A flat pneumatic gripper picks up flat-sided parts 60 to 75 mm wide. Each of its jaws carries one finger, to be designed here.

- Datum: the middle of a key, 7 mm wide and 1.3 mm high, that runs across the jaw's finger face. It stands 16 mm from the gripper's middle when shut and 31 mm when open.
- Four M4 threads lie 8.5 mm to either side of the key and 12.5 mm to either side of the jaw's centreline. They go right through the jaw, which is 5.1 mm thick there; a screw that comes out behind it jams on the gripper's body.
- The jaw is 39 mm wide; the inner edge of its face is 15.7 mm inward from the key.
- Grip force 65 N, acting 46 mm below the finger face. Reach: 84 mm below it at most.
- The finger is fitted and changed with ordinary hexagon keys.
- Light, as it is accelerated at each stroke. 20,000 a year.

Parts of 60 to 75 mm fix the pad. I put it 10.5 mm outward from the key, so the pads stand 53 mm apart when shut and 83 mm when open. A groove in the foot takes the key, which carries the grip force, so the screws only clamp. They go 4.5 mm into the jaw: M4 x 8 through the inner part of the foot, 3.5 mm thick, and M4 x 12 through the outer part, 7.5 mm thick.

The pad's place puts the outer screws almost straight above the pads. Below the foot the finger is therefore cut back by 5 mm over a height of 17 mm. An M4 x 12 screw, 16 mm long with its head, slides in sideways there, and a long 3 mm key just passes the pad's face. At this neck, 10.5 mm thick, 65 x 38.5 / 717 = 3.5 N/mm².

With so little stress I can take metal out: a 23 x 18.5 mm eye through the pad saves about 15 g. The tip is hollowed below the grip point. It is 7075, sawn from an extrusion of the profile, milled and hard-anodised.

The model, in build123d:

```python
"""Finger of the flat gripper, hanging down from the jaw.

x = 0 is the gripper's middle, with the middle of the key at x = 20. The finger face lies at z = -31; depths count down from z = 0.
"""

import math
from collections import namedtuple
from build123d import *

G18 = 9.73  # ISO 228 G1/8
CORE = {2: 1.6, 2.5: 2.05, 3: 2.5, 4: 3.3, 5: 4.2, 6: 5, G18: 8.8}
CLEAR = {2: 2.4, 2.5: 2.9, 3: 3.4, 4: 4.5, 6: 6.6}  # ISO 273 medium
POINT = 140
REAM_STOCK = 0.2
GAP = 0.3  # between faces that must not touch
DOWN = (0, 0, -1)
RIGHT = (1, 0, 0)
LEFT = (-1, 0, 0)
BACK = (0, 1, 0)
BOTH = (1, -1)
Drilling = namedtuple("Drilling", "kind at into d deep lead thread point", defaults=(0, 0, POINT))


def drilled(at, into, d, deep, lead=0, point=POINT):
    return Drilling("drill", at, into, d, deep, lead, 0, point)


C_THICK = 39
C_FACE = C_THICK / 2
C_JAW_SEAT = 31
C_TONGUE_X, C_TONGUE = 20, (7, 1.3)
C_FINGER_SCREWS = [(C_TONGUE_X + s * 8.5, t * 12.5) for s in (-1, 1) for t in BOTH]
C_FINGER_X, C_FOOT_X, C_FOOT_LEVELS = 46, (6.3, 16), (34.5, 38.5)
C_RELIEF_X, C_PAD_X, C_PAD_TOP, C_TIP_X, C_TIP_BOTTOM = 35.5, 30.5, 55.5, 42.5, 101
C_EYE, C_EYE_LEVEL = (23, 18.5), 66
C_SCOOP_TOP, C_SCOOP_R, C_SCOOP_ANGLE = 77, 32, 14
C_FINGER_HOLES = [drilled((x, y, -C_JAW_SEAT), DOWN, CLEAR[4], 8.5) for x, y in C_FINGER_SCREWS]


def side(y):
    """Sketches in x and depth; extrudes toward the back."""
    return Plane((0, y, 0), x_dir=RIGHT, z_dir=BACK)


def end(x):
    """Sketches in y and depth; extrudes toward the left."""
    return Plane((x, 0, 0), x_dir=BACK, z_dir=LEFT)


def span(u0, u1, v0, v1, r=0, mode=Mode.ADD):
    """A rectangle by its limits."""
    with Locations(((u0 + u1) / 2, (v0 + v1) / 2)):
        if r:
            RectangleRounded(abs(u1 - u0), abs(v1 - v0), r, mode=mode)
        else:
            Rectangle(abs(u1 - u0), abs(v1 - v0), mode=mode)


def pilot(hole):
    """The drill that goes before the tap or reamer."""
    return {"tap": CORE.get(hole.d), "ream": hole.d - REAM_STOCK}.get(hole.kind, hole.d)


def drill(holes):
    """Cuts each hole with its lead-in, thread or reamed length, and drill point."""
    for h in holes:
        r, core = h.d / 2, pilot(h) / 2
        wall = [(r + h.lead, 0), (r, h.lead)] if h.lead else [(r, 0)]
        wall += [(r, h.thread), (core, h.thread)] if h.thread else []
        tip = core * math.tan(math.radians(90 - h.point / 2))
        mouth = Plane(h.at, z_dir=h.into)
        with BuildSketch(Plane(h.at, x_dir=mouth.x_dir, z_dir=-mouth.y_dir)) as section:
            Polygon((0, 0), *wall, (core, h.deep), (0, h.deep + tip), align=None)
        revolve(section.sketch, Axis(h.at, h.into), mode=Mode.SUBTRACT)


def c_finger_profile():
    with BuildSketch(side(0)) as profile:
        with BuildLine():
            Polyline((C_TIP_X, C_TIP_BOTTOM), (C_PAD_X, C_TIP_BOTTOM), (C_PAD_X, C_PAD_TOP), (C_RELIEF_X, C_PAD_TOP),
                     (C_RELIEF_X, C_FOOT_LEVELS[1]), (C_FOOT_X[1], C_FOOT_LEVELS[1]), (C_FOOT_X[1], C_FOOT_LEVELS[0]),
                     (C_FOOT_X[0], C_FOOT_LEVELS[0]), (C_FOOT_X[0], C_JAW_SEAT), (C_FINGER_X, C_JAW_SEAT), (C_FINGER_X, C_PAD_TOP))
            TangentArc((C_FINGER_X, C_PAD_TOP), (C_TIP_X, C_TIP_BOTTOM), tangent=(0, 1))
        make_face()
    return profile.sketch


a = math.radians(C_SCOOP_ANGLE)
with BuildPart() as finger:
    extrude(c_finger_profile(), amount=C_FACE, both=True)
    with BuildSketch(side(0)):
        span(C_TONGUE_X - C_TONGUE[0] / 2, C_TONGUE_X + C_TONGUE[0] / 2, C_JAW_SEAT, C_JAW_SEAT + C_TONGUE[1] + GAP)
    extrude(amount=C_FACE, both=True, mode=Mode.SUBTRACT)
    with BuildSketch(Plane((C_PAD_X, 0, -C_SCOOP_TOP), x_dir=BACK, z_dir=(math.sin(a), 0, -math.cos(a)))):  # hollowed tip
        with Locations((0, -C_SCOOP_R)):
            Circle(C_SCOOP_R)
    extrude(amount=C_SCOOP_R, mode=Mode.SUBTRACT)
    with BuildSketch(end(C_FINGER_X)):
        with Locations((0, C_EYE_LEVEL)):
            SlotOverall(*C_EYE)
    extrude(amount=C_FINGER_X, mode=Mode.SUBTRACT)
    drill(C_FINGER_HOLES)

result = finger.part
```
